This part covers a thermoelectric cooler on the back of a cabinet. Datum: the cabinet's rear panel, and the box's middle.

- The chassis on the panel is 330 mm wide and 424 high, with top and bottom plates 192 deep. The hood must close its back and sides.
- M4 threads face sideways on both sides, 12 and 100 mm from the panel, 170 above and below the middle. Those at 12 are in the chassis. Those at 100 are in the cooler's partition, which nothing else holds: the hood carries partition and cooler, 6 kg together.
- Everything beyond 90 mm from the panel is warm side; ahead of that, air must not escape.
- Two fans, 65 above and below the middle, draw through the back. Their bores are 114 mm, with 42 mm hubs, and their frames end 174.5 mm from the panel.
- Foam is glued inside the hood: a lining on each side, 21 to 78 mm from the panel, and on the back a shroud, 140 mm wide and 270 high, that is squeezed against the fans' frames. It has a 114 mm square opening for each fan.
- Warm air leaves at both ends of the cooler. The chassis has outlets at the bottom only.
- Fingers must not reach the fans.
- It comes off for cleaning, and may stand 200 mm from the panel.
- 20 a year.

Since the chassis closes top and bottom, the hood needs only a back and two sides. That is one 1.5 mm sheet of 5052 with two bends and no welded corner: 333 wide, 424 high and 195 deep, powder-coated. Eight 4.5 mm holes in the sides take the screws. The four near the panel bear hood, partition and cooler: 70 N, at most 183 mm behind them, or under 30 N a screw, which is little for an M4. For cleaning, switch the cooler off, take out only these four, and hold the cooler's weight: it comes off inside the hood. Its lead and drain line still tie it to the cabinet, so unplug both before you carry it away.

All openings are slots 7 mm wide. Only a fingertip can enter them, and the fans lie 20 mm behind the hood's outside, beyond its reach. Each fan gets ten of them, 114 mm long, with 4 mm of metal between. They open 7,900 mm² against the fan's own 8,800.

The warm air must not go round again, so its outlets lie away from the intakes. Inside, the foam shroud keeps it out of the 19 mm between the hood and the fans' frames; without the shroud the fans would draw it in again. Twenty-three upright slots cross the top of the back, 30 mm above the nearest intake, and fifteen more are in the sides. Together they add 13,000 mm² to the chassis's own. The side slots start 115 mm from the panel, so none opens into the cold part.

The model, in CadQuery:

```python
"""Cooler hood."""

import cadquery as cq

CLEAR = {3: 3.4, 4: 4.5, 5: 5.5, 6: 6.6, 8: 9}
COOLER_W = 333
COOLER_H = 424
COOLER_DEEP = 195
COOLER_T = 1.5
PARTITION_Y = 88
HOOD_SCREW_Z, HOOD_SCREW_Y = (-170, 170), (12, PARTITION_Y + 12)
WARM_FAN_BORE = 114
WARM_FAN_Z = (-65, 65)
WARM_SLOT, INTAKE_PITCH, OUTLET_PITCH, OUTLET_Z, SIDE_OUTLETS = 7, 11, 12, (148, 200), (-156.5, 100.5)

t, x = COOLER_T, COOLER_W / 2


def block(width, depth, r):
    """A full-height block from y = 0, its two rear upright edges rounded by r."""
    return (
        cq.Workplane("XY")
        .box(width, depth, COOLER_H, centered=(True, False, True))
        .edges("|Z and >Y")
        .fillet(r)
    )


def side_slots(first):
    """Workplane with the five side slots drawn, the lowest centred at z = first."""
    return (
        cq.Workplane("YZ")
        .center((115 + 162) / 2, first + 2 * 14)
        .rarray(1, 14, 1, 5)
        .rect(162 - 115, WARM_SLOT)
    )


# back and sides in one bent sheet, of inner bend radius t
hood = block(COOLER_W, COOLER_DEEP, 2 * t).cut(block(COOLER_W - 2 * t, COOLER_DEEP - t, t))

screws = (
    cq.Workplane("YZ")
    .pushPoints([(y, h) for y in HOOD_SCREW_Y for h in HOOD_SCREW_Z])
    .circle(CLEAR[4] / 2)
    .extrude(x, both=True)
)
hood = hood.cut(screws)

# warm air leaves at the sides
hood = hood.cut(side_slots(SIDE_OUTLETS[0]).extrude(x, both=True).edges("|X").fillet(3))
hood = hood.cut(side_slots(SIDE_OUTLETS[1]).extrude(-x).edges("|X").fillet(3))

# and high at the back; fresh air comes in only in front of the fans
back = cq.Workplane("XZ", origin=(0, COOLER_DEEP, 0))
outlets = (
    back.center(0, sum(OUTLET_Z) / 2)
    .rarray(OUTLET_PITCH, 1, 23, 1)
    .rect(WARM_SLOT, OUTLET_Z[1] - OUTLET_Z[0])
    .extrude(t)
    .edges("|Y")
    .fillet(3)
)
hood = hood.cut(outlets)
for middle in WARM_FAN_Z:
    intake = (
        cq.Workplane("XZ", origin=(0, COOLER_DEEP, middle))
        .rarray(1, INTAKE_PITCH, 1, 10)
        .rect(WARM_FAN_BORE, WARM_SLOT)
        .extrude(t)
        .edges("|Y")
        .fillet(3)
    )
    hood = hood.cut(intake)

result = hood
```
